An air cylinder on top of a vacuum valve needs a foot that ties its tube to the cylinder base.

Measure from the base's top face, which is flat and 221 mm across. The base has eight M8 threads on a 198 mm circle, the first 22.5° from the side port's direction. Between them, on a 186 mm circle, are screw heads sunk 1 mm below the face.

The tube is 304 and ends on the base's face. Its lowest 19.5 mm measure 167.7 mm outside; above that a shoulder widens it to 170 mm. The M8 bolts have washers of 16 mm, which must lie flat.

At 6.4 bar the air lifts the tube with 12.9 kN, for 80,000 cycles at up to 80 °C. The cylinder comes off for service, so foot and base must separate. The tube's bore is finished after the two are joined. Plan for 120 a year.

The foot takes a lift of 12.9 kN from the tube to eight bolts, 1.6 kN each. It is turned from 304 plate and drilled, and welds to the 304 tube without a change of metal.

The flange is 220 mm across and 16 mm thick, with 9 mm holes on the 198 mm circle. The lift acts about 15 mm inside the bolts and twists the ring. Through a bolt hole that gives 12,870 × 15 / (2π) = 30,700 N·mm on a section of 17 × 16² / 6 = 725 mm³, or 42 MPa.

The 168 mm bore slips over the tube's end with 0.15 mm a side. A thin collar, 170 mm outside, rises to 19.5 mm and meets the tube's shoulder. It brings the seam above the thick flange, to where the torch reaches it from outside. Its 1 mm rim carries 12,870 / 531 = 24 MPa in tension; the seam's life is to be tested. The R3 at its root ends 3 mm short of the washers, so they lie flat.

CAD program (build123d, mm):

```python
"""Cylinder foot."""

from build123d import *

EDGE = 0.5
RIM_EDGE = 1  # chamfer on the rims of flanges
CYL_D = 170
CYL_STEP_D = 168
FOOT_D, FOOT_T, FOOT_H, FOOT_R = 220, 16, 19.5, 3
FOOT_BOLTS, FOOT_PCD, FOOT_START = 8, 198, 22.5
M8_CLEAR = 9


def turned(section, mode=Mode.ADD):
    """Revolves a half section of (diameter, z) about the Z axis."""
    with BuildSketch(Plane.XZ) as half:
        Polygon(*[(d / 2, z) for d, z in section], align=None)
    revolve(half.sketch, Axis.Z, mode=mode)


def ring(outside, bore, z, height, mode=Mode.ADD):
    """A ring, or with no bore a disc, from z upward."""
    turned([(bore, z), (outside, z), (outside, z + height), (bore, z + height)], mode)


def rims(piece, *places):
    """The circular edges at the given (diameter, z)."""
    return [edge for edge in piece.edges().filter_by(GeomType.CIRCLE) for d, z in places
            if abs(edge.radius - d / 2) < 0.01 and (edge.arc_center - Vector(0, 0, z)).length < 0.01]


with BuildPart() as foot:
    ring(FOOT_D, CYL_STEP_D, 0, FOOT_T)
    ring(CYL_D, CYL_STEP_D, 0, FOOT_H)
    fillet(rims(foot, (CYL_D, FOOT_T)), FOOT_R)
    chamfer(rims(foot, (FOOT_D, FOOT_T)), RIM_EDGE)
    chamfer(rims(foot, (FOOT_D, 0)), EDGE)
    with PolarLocations(FOOT_PCD / 2, FOOT_BOLTS, FOOT_START):
        Hole(M8_CLEAR / 2)

result = foot.part
```
